- Wing rib of a drone, 430 mm from the centreline. It holds both skins to the spar and lets cables through. Two per aircraft, 120 a year.
- Datum: y aft from the nose, z up from the chord plane.
- Inside of the skins: leading edge near y 802, crest z 31 at y 904, flat underside at z −10.8.
- Spar: tube of 30 mm at y 940, z 4.7, already in place; the rib comes down from above.
- Rear spar: 4 mm thick from y 1,036, also in place, slotted down to z 2.
- A bonding strip lines the first 12 mm behind the outer leading edge, y 801; its end leans, so that it reaches 14 mm at the lower skin.
- Stiffeners 3 x 7 mm cross under the upper skin at y 836, 876, 916, 956 and 996, and on the lower at 866, 916, 958 and 996.
- Cables: two of 10 mm at y 850 and 868, z 6; thin leads at y 859 and 963.
- The elevon's nose reaches y 1,046.
- Air load: about 17 N a g.

With only 17 N a g to carry, the rib is mainly there to hold shape and places. Laser-cut plywood, 3 mm thick, does that: every notch comes from one cut, and the edges bond well.

Because spar and rear spar are already in place, both notches open downward. The spar's is 30.2 mm wide; only 1.3 mm of wood is left between it and the lower stiffener notch at y 958. The rear spar's is 4.2 mm wide and reaches up to z 2.1, so rib and spar are halved into each other.

Nine notches, 3.2 mm wide and 7.1 deep, take the stiffeners. Two windows, ahead of the spar and behind it, save weight and pass the cables. They keep a 5 mm rim along the skins and 3.5 mm beyond each stiffener.

The rib starts 18 mm behind the leading edge, 6 mm clear of the bonding strip at the chord plane and 4 mm at the lower skin, and ends at y 1,044, 2 mm ahead of the elevon.

The model, in build123d:

```python
"""Inner rib, drawn flat: the datum's y runs along x, its z along y, and the thickness lies half on each side of z = 0."""

import functools
from build123d import *

SIDES = (1, -1)  # left and right, or upper and lower
WALL = 1.2
HULL_WALL = 1.6
BOND = 0.14
PANEL_BOND = 0.19
SEAM = 0.08  # half the bond line where two skins meet
SLIP = 0.1  # round a bonded tube or tenon
OVER = 0.02  # a section runs this far past the parting
DECK, CHIN, BELLY, TAIL_Y = 102, 104, 114, 1186  # depths behind the canards
HULL = [(0, 4, 4, 4, 1, 1), (3, 19, 19, 10, 2, 2), (12, 39, 38, 19, 5, 4), (30, 60, 58, 31, 11, 6), (60, 81, 78, 45, 23, 9), (105, 99, 94, 60, 38, 12),
        (180, 115, DECK, 77, 52, 16), (280, 126, DECK, 92, 59, 22), (400, 134, DECK, CHIN, 66, 36), (520, 138, DECK, CHIN, 71, 56), (640, 140, DECK, BELLY, 71, 64),
        (780, 140, 101, BELLY, 66, 66), (850, 138, 96, 113, 59, 66), (882, 137, 92, 111, 56, 65), (914, 135, 88, 106, 52, 63), (946, 132, 84, 98, 47, 57),
        (978, 129, 80, 88, 41, 48), (1060, 117, 57, 60, 27, 28), (1120, 102, 36, 37, 20, 20), (1158, 86, 21, 21, 16, 16), (1174, 74, 14, 14, 14, 14), (1182, 62, 10, 10, 13, 13), (TAIL_Y, 52, 7, 7, 12, 12)]
FULLNESS = 0.58  # of the shoulders
HALF_SPAN, ROOT_X, JOINT_X = 1600, 280, 820
HINGE_Y, HINGE_R, TRAILING_Y = 1058, 12, 1180
WEDGE_RUN = 10  # a wedge would end this far behind its blunt trailing edge
ARCHED_NOSE, FLAT_NOSE = (0.4, 0.5, 0.4), (0.13, 0.6, 0.33)  # crest along the chord; pull of the nose up and aft
WING_BOTTOM = HINGE_R  # the wing is flat below
STUB_Y, STUB_R, TAIL_R = 1142, 5, 2.8  # the rounded trailing edge beside the fuselage, and that of the canards
TAIL_FILL = {1: 0.3, -1: 0.45}  # the room in a rounded trailing edge is so much more pointed, which keeps the wall even
CENTRE_WING = [(x, lead, STUB_Y, crest, WING_BOTTOM, HINGE_Y, HINGE_R, 4.4) for x, lead, crest in ((40, 750, 37), (JOINT_X + 20, 854, 27))]
WING_ROOT = [(*CENTRE_WING[0][:-2], 20, 10)]  # its tail swells toward the fuselage
OUTER_WING = [(x, lead, TRAILING_Y, crest, depth, max(HINGE_Y, start), depth, 0) for x, lead, crest, depth, start in (
    (JOINT_X - 20, 848.8, 27.5, WING_BOTTOM, 0), (1060, 882.6, 24.3, WING_BOTTOM, 0), (1310, 915, 21, WING_BOTTOM, 0), (1480, 940, 17, 10, 1072),
    (1530, 953, 15, 9, 1078), (1562, 972, 12.5, 8, 1086), (1582, 994, 10, 6.5, 1094), (1594, 1020, 7, 5, 1102), (HALF_SPAN, 1044, 4.5, 4, 1108))]
CANARD_TIP = 617
CANARD_BOTTOM = 5.5
CANARD = [(60, 274, 448, 19, CANARD_BOTTOM, 388, 13, 4), (200, 286, 448, 17.5, CANARD_BOTTOM, 390, 12, 4), (555, 318, 447, 13.5, CANARD_BOTTOM, 396, 9.5, 3),
          (600, 322, 447, 13, CANARD_BOTTOM, 397, 9, 3), (607, 323, 447, 12, 5.3, 397, 8.5, 3), (612, 324, 446, 10, 4.7, 397, 7.5, 3),
          (615.5, 326, 445, 7, 3.7, 397, 5.5, 2.9), (CANARD_TIP, 328, 444, 2.8, 2.8, 397, 2.8, 2.6)]
FIN_TIP = 552
FIN_WEDGE_Y = 1080
FIN_WEDGE_T = 10
FIN = [(x, lead, TRAILING_Y, crest, crest, FIN_WEDGE_Y, min(crest, FIN_WEDGE_T), 0)
       for x, lead, crest in ((85, 988, 12), (310, 1000, 12), (531, 1012, 12), (539, 1013, 11), (545, 1015, 9), (550, 1018, 6), (FIN_TIP, 1022, 3))]
NACELLE_X = 743
RIB_T, PLY_T, STOUT_T = 3, 4, 6
LAP_Z = 2
WINDOW_RIM = 5
SPAR_D = 30
SPAR_Y = 940
SPAR_Z = SPAR_D / 2 + HULL_WALL + BOND - WING_BOTTOM
JOINER_D = 26
DOWEL_D = 8
DOWEL_Y = 1019
DOWEL_BUSH_D = 10
WEB_Y, REAR_SPAR_Y = 956, 1036  # front faces
TIP_WEBS = {"Front": (995, 1555), "Middle": (1080, 1582), "Rear": (1126, 1582)}  # front face, outer end
STOUT_RIBS, SOLID_RIBS = ("Joint", "Panel"), ("Closing", "Tip")
RIB_NOSE, RIB_END_Y = 4, 1044  # end ribs stop short of the paste in the leading edge, and of the elevon
PLUG_Y, PLUG_Z, PLUG_SIZE = 987, 2, (20, 10, 14)  # servo connector in the wing joint
CUSHION = (28, 18, 5)  # its socket floats in foam, so that joiner and dowel take all the load
LAP, FORMED_LAP_T, PRINTED_LAP_T = 12, 0.8, 1.2
LAP_BOND = 0.16
NOSE_LAPS = {"root": ("wing root", HULL_WALL + LAP_BOND, PRINTED_LAP_T, (188, 274), 11), "wing": ("centre wing", WALL + LAP_BOND, FORMED_LAP_T, (286, 690), 11),
             "panel": ("outer wing", WALL + LAP_BOND, FORMED_LAP_T, (829, 1477), 11), "canard": ("canard", HULL_WALL + LAP_BOND, FORMED_LAP_T, (171, 598), 11),
             "fin": ("fin", WALL + LAP_BOND, FORMED_LAP_T, (117, 524), 0)}  # shape, depth under it, wall, ends, lean that gives both flanks draft
BEHIND_LAP = LAP + 6  # the other ribs begin so far behind the leading edge
STRINGER_H, STRINGER_RIM = 7, 3.5
STRINGERS = {"First wing": (836, 281, 538), "Second wing": (876, 281, 700), "Third wing": (916, 281, 700), "Fourth wing": (956, 281, 813.8), "Fifth wing": (996, 281, 813.8),
             "First panel": (916, 826.2, 1084), "Second panel": (996, 826.2, 1228.9)}  # y, inner end, outer end
BATTENS = {"Long": (410, (281, 866), (281, 958)), "Middle": (256, (281, 996), (826.2, 916)), "Root": (216, (281, 916)), "Nacelle": (100, (614, 996)),
           "Joint": (180, (826.2, 996)), "Outer": (146, (1082.8, 996))}  # length, and the inner end of each
ELEVONS = {"Inner": (290, JOINT_X - 1, 160), "Outer": (JOINT_X + 1, 1226, 120)}
COVER_OFFSET = 21
COVER_SCREW_X = 32
NUT_BAR = (10, 46, 5)
MOUNT_W = 30
MOUNT_BAY = MOUNT_W / 2 + SLIP + RIB_T / 2
SERVO_X = {name: (inner + outer) / 2 + COVER_OFFSET for name, (inner, outer, _) in ELEVONS.items()}
SERVO_BAY = COVER_SCREW_X + NUT_BAR[0] / 2 + SLIP + RIB_T / 2
RIB_X = {"Stub": ROOT_X - SEAM - RIB_T / 2, "Root": ROOT_X + SEAM + RIB_T / 2, "Inner": 430, "Inner servo": SERVO_X["Inner"] - SERVO_BAY, "Half": SERVO_X["Inner"] + SERVO_BAY,
         "Controller": NACELLE_X - MOUNT_BAY, "Nacelle": NACELLE_X + MOUNT_BAY, "Joint": JOINT_X - SEAM - STOUT_T / 2,
         "Panel": JOINT_X + SEAM + STOUT_T / 2, "Outer servo": SERVO_X["Outer"] - SERVO_BAY, "Joiner": SERVO_X["Outer"] + SERVO_BAY, "Closing": 1230.5, "Tip": 1400}
MOTOR_Y = 876
PLATE_T = 6
TONGUE_L = 33
MOUNT_Y = 886
CONTROLLER_X = 598
CONTROLLER_Y = 901
CONTROLLER = (110, 36, 27)
CONTROLLER_OPENING = (170, 40)
STRIP = (24, 10)
WING_LATCH_Y = 968
LATCH_H = 9


def blend(rows, at):
    """The row at that station, on curves that pass through the given rows and never overshoot them."""
    steps = [b[0] - a[0] for a, b in zip(rows, rows[1:])]
    rates = [[(v - u) / h for u, v in zip(a, b)] for a, b, h in zip(rows, rows[1:], steps)]
    inner = [[3 * (g + h) / ((2 * h + g) / p + (h + 2 * g) / q) if p * q > 0 else 0 for p, q in zip(a, b)] for a, b, g, h in zip(rates, rates[1:], steps, steps[1:])]
    slopes = [rates[0], *inner, rates[-1]]
    k = max(0, min(len(steps) - 1, sum(r[0] <= at for r in rows) - 1))
    t, h = (at - rows[k][0]) / steps[k], steps[k]
    return [(1 + 2 * t) * (1 - t) ** 2 * a + t * (1 - t) ** 2 * h * p + t * t * (3 - 2 * t) * b + t * t * (t - 1) * h * q
            for a, b, p, q in zip(rows[k], rows[k + 1], slopes[k], slopes[k + 1])]


def hull_section(row, side, fill=0):
    """Control points of the three cubics of half a fuselage section: shoulder, flat, shoulder."""
    y, wide, top, belly, flat_top, flat_belly = row
    high, flat = (top, flat_top) if side > 0 else (belly, flat_belly)
    half = [(wide, -OVER), (wide, high * FULLNESS), (flat + (wide - flat) * FULLNESS, high), (flat, high), (flat / 3, high)]
    return [Vector(x, y, side * z) for x, z in half + [(-x, z) for x, z in half[::-1]]]


def foil_section(row, side, fill=0, tail_radius=TAIL_R):
    """Control points of the three cubics of one side of an aerofoil: nose, back, tail."""
    x, lead, trail, crest, depth, start, thick, round_tail = row
    high = crest if side > 0 else depth
    thick = min(thick, high)
    share, rise, sweep = FLAT_NOSE if side < 0 and depth < crest else ARCHED_NOSE
    peak = lead + (start - lead) * share
    run, end = (start - peak) / 3, trail + (0 if round_tail else WEDGE_RUN)
    slope = min(max(thick - round_tail, 0) / (end - start), 0.7 * (high - thick) / run)
    nose = [(lead, -OVER), (lead, high * rise), (lead + (peak - lead) * sweep, high), (peak, high)]
    back = [(peak + run, high), (start - run, thick + slope * run), (start, thick)]
    if round_tail:
        reach = end - start - 1.5 * round_tail ** 2 / tail_radius
        tail = [(start + reach, thick - slope * reach), (end, round_tail - fill), (end, -OVER)]
    else:
        tail = [(start + (end - start) * k / 3, thick - (thick + OVER) * k / 3) for k in (1, 2, 3)]
    return [Vector(x, y, side * z) for y, z in nose + back + tail]


SHAPES = {
    "hull": (HULL, hull_section, Vector(0, 1, 0), 30, False),
    "centre wing": (CENTRE_WING, foil_section, Vector(1, 0, 0), 1000, True),
    "wing root": ([*WING_ROOT, blend(CENTRE_WING, ROOT_X + 6)], functools.partial(foil_section, tail_radius=STUB_R), Vector(1, 0, 0), 1000, True),
    "outer wing": (OUTER_WING, foil_section, Vector(1, 0, 0), 30, False),
    "canard": (CANARD, foil_section, Vector(1, 0, 0), 1000, True),
    "fin": (FIN, foil_section, Vector(1, 0, 0), 1000, True),
}


@functools.cache
def control_points(shape, at, side, depth=0):
    """A section of that shape, or of the surface that lies depth under it."""
    rows, section_of, axis, _, _ = SHAPES[shape]
    points, before, after = (section_of(blend(rows, min(max(at + step, rows[0][0]), rows[-1][0])), side, TAIL_FILL[side] * bool(depth)) for step in (0, -0.2, 0.2))
    if not depth:
        return points
    spans = [b - a for a, b in zip(before, after)]
    legs = [b - a for a, b in zip(points, points[1:])]
    shifts = []
    for k, span in enumerate(spans):
        a, b = (leg.cross(span).normalized() * side for leg in (legs[max(k - 1, 0)], legs[min(k, len(legs) - 1)]))
        shifts.append((a + b) * (depth / (1 + a.dot(b))))
    lead = sum(shift.dot(axis) for shift in shifts) / len(shifts)
    return [p + shift + span * ((lead - shift.dot(axis)) / span.dot(axis)) for p, shift, span in zip(points, shifts, spans)]


@functools.cache
def curve(shape, at, side, depth=0):
    """Close points along a section, each as x, y, z."""
    points = [tuple(p) for p in control_points(shape, at, side, depth)]
    return [[a * (1 - t) ** 3 + b * (3 * t * (1 - t) ** 2) + c * (3 * t * t * (1 - t)) + d * t ** 3 for a, b, c, d in zip(*points[k:k + 4])] for k in (0, 3, 6) for t in (i / 50 for i in range(51))]


def crossing(pairs, at):
    """The second value where the first passes at."""
    return next(v + (w - v) * (at - a) / (b - a) for (a, v), (b, w) in zip(pairs, pairs[1:]) if a != b and (a - at) * (b - at) <= 0)


def foil_height(shape, x, y, side, depth=0):
    return crossing([(aft, side * z) for _, aft, z in curve(shape, x, side, depth)], y)


def discs(holes, d):
    with BuildSketch() as sketch:
        with Locations(*holes):
            Circle(d / 2)
    return sketch.sketch


def inside(shape, at, across, wall=WALL, bond=BOND):
    """The room between both skins at that station; across picks the sketch's x from a point."""
    with BuildSketch() as room:
        for side in SIDES:
            points = [(across(p), p.Z) for p in control_points(shape, at, side, wall + bond)]
            with BuildSketch() as half:
                with BuildLine():
                    for k in (0, 3, 6):
                        Bezier(*points[k:k + 4])
                    Polyline(points[9], (points[9][0], -side * 5), (points[0][0], -side * 5), points[0])
                make_face()
                add(band(z=(0, side * 500)), mode=Mode.INTERSECT)
    return room.sketch


def band(y=(-2000, 2000), z=(-500, 500)):
    """A rectangle between those limits."""
    return Face(Wire.make_polygon([(min(y), min(z)), (max(y), min(z)), (max(y), max(z)), (min(y), max(z))]))


def plate(outline, thickness):
    with BuildPart() as cut:
        extrude(outline, amount=thickness / 2, both=True)
    return cut.part


def saddle(y, z, d):
    """A notch by which a rib is set down over a tube."""
    with BuildSketch() as notch:
        with Locations((y, z - 40)):
            SlotCenterToCenter(80, d + 2 * SLIP, rotation=90)
    return notch.sketch


def lapped(shape, x):
    return any(shape == own and inner < x < outer for own, _, _, (inner, outer), _ in NOSE_LAPS.values())


def wing_shape(x):
    return "wing root" if x < ROOT_X else "centre wing" if x < JOINT_X else "outer wing"


def rib_thickness(name):
    return STOUT_T if name in STOUT_RIBS else RIB_T


def stringer_top(x, y):
    return min(foil_height(wing_shape(x), x, y + way * RIB_T / 2, 1, WALL + (PANEL_BOND if x > JOINT_X else BOND)) for way in SIDES)


def stringer_seats(rib):
    """Where stringers and battens cross that rib: y, the height of the skin, and its side."""
    x, half = RIB_X[rib], rib_thickness(rib) / 2
    return ([(y, stringer_top(x + half, y), 1) for y, inner, outer in STRINGERS.values() if inner - half < x < outer + half]
            + [(y, WALL + BOND - WING_BOTTOM, -1) for length, *ends in BATTENS.values() for inner, y in ends if inner - half < x < inner + length + half])


def rib_window(x, front, rear, seats):
    """A window that lightens a rib and passes the cables; it keeps a rim round each stringer."""
    rim = WALL + BOND + WINDOW_RIM
    with BuildSketch() as window:
        Polygon((front, rim - WING_BOTTOM), (rear, rim - WING_BOTTOM), *[(y, foil_height(wing_shape(x), x, y, 1) - rim) for y in (rear, front)], align=None)
        fillet(window.vertices(), 3)
        for y, z, _ in seats:
            add(discs([(y, z)], 2 * (STRINGER_H + STRINGER_RIM)), mode=Mode.SUBTRACT)
    return window.sketch


def lap_height(y):
    return LAP_Z if y < HINGE_Y else 0


def webs_through(rib):
    """Front face and thickness of each web that is halved into that rib."""
    tip = [(y, RIB_T) for y, _ in TIP_WEBS.values() if rib == "Tip" or rib == "Closing" and y < HINGE_Y]
    return [(REAR_SPAR_Y, PLY_T)] * (rib != "Stub") + [(WEB_Y, PLY_T)] * (RIB_X[rib] > JOINT_X) + tip


@functools.cache
def wing_rib(name):
    t = rib_thickness(name)
    x = RIB_X[name] + t / 2
    lead = blend(SHAPES[wing_shape(x)][0], x)[1]
    nose = {"Nacelle": MOUNT_Y, "Controller": MOTOR_Y + PLATE_T + TONGUE_L + RIB_NOSE}.get(name, lead + (BEHIND_LAP if lapped(wing_shape(x), x) else RIB_NOSE))
    window = max(lead + 6 * WINDOW_RIM, nose + 2 * WINDOW_RIM), SPAR_Y - SPAR_D / 2 - WINDOW_RIM
    seats = stringer_seats(name)
    with BuildSketch() as outline:
        add(inside(wing_shape(x), x, lambda p: p.Y, HULL_WALL if name == "Stub" else WALL, PANEL_BOND if x > JOINT_X or name == "Controller" else BOND))
        if name == "Stub":
            add(band((HINGE_Y, TRAILING_Y)) - inside("wing root", x, lambda p: p.Y, HULL_WALL, 3 * BOND), mode=Mode.SUBTRACT)  # the wall gathers in the tail
        end = STUB_Y - 2 * RIB_NOSE if name == "Stub" else TRAILING_Y - 7 * RIB_NOSE if name in SOLID_RIBS else RIB_END_Y
        add(band((nose, end)), mode=Mode.INTERSECT)
        for y, thick in webs_through(name):
            add(band((y - SLIP, y + thick + SLIP), (-50, lap_height(y) + SLIP)), mode=Mode.SUBTRACT)
        for y, z, side in seats:
            add(band((y - RIB_T / 2 - SLIP, y + RIB_T / 2 + SLIP), (z - side * (STRINGER_H + SLIP), side * 50)), mode=Mode.SUBTRACT)
        if x < JOINT_X:
            add(saddle(SPAR_Y, SPAR_Z, SPAR_D), mode=Mode.SUBTRACT)
        elif name not in SOLID_RIBS:
            add(discs([(SPAR_Y, SPAR_Z)], JOINER_D + 2 * SLIP), mode=Mode.SUBTRACT)
        if name in ("Joint", "Panel"):
            dowel, plug = (DOWEL_BUSH_D, CUSHION) if name == "Joint" else (DOWEL_D, PLUG_SIZE)
            add(discs([(DOWEL_Y, PLUG_Z)], dowel + 2 * SLIP), mode=Mode.SUBTRACT)
            with Locations((PLUG_Y, PLUG_Z)):
                Rectangle(plug[0] + 2 * SLIP, plug[1] + 2 * SLIP, mode=Mode.SUBTRACT)
        elif name not in SOLID_RIBS:
            if abs(x - CONTROLLER_X) < CONTROLLER_OPENING[0] / 2:
                with Locations((CONTROLLER_Y, -WING_BOTTOM)):
                    RectangleRounded(CONTROLLER_OPENING[1], 2 * (CONTROLLER[2] + 1), 3, mode=Mode.SUBTRACT)  # an arch over the controller
            elif window[1] - window[0] > 2 * WINDOW_RIM:
                add(rib_window(x, *window, seats), mode=Mode.SUBTRACT)
            front = WEB_Y + PLY_T if x > JOINT_X else SPAR_Y + SPAR_D / 2
            if name == "Nacelle":  # it lies under the latch's nut strip
                front = WING_LATCH_Y + STRIP[1] / 2 + 1
                add(band((2 * WING_LATCH_Y - front, front), (foil_height("centre wing", x, front, 1) - LATCH_H, 50)), mode=Mode.SUBTRACT)
            add(rib_window(x, front + WINDOW_RIM, REAR_SPAR_Y - 2 * WINDOW_RIM, seats), mode=Mode.SUBTRACT)
    return plate(outline.sketch, t)


result = wing_rib('Inner')
```
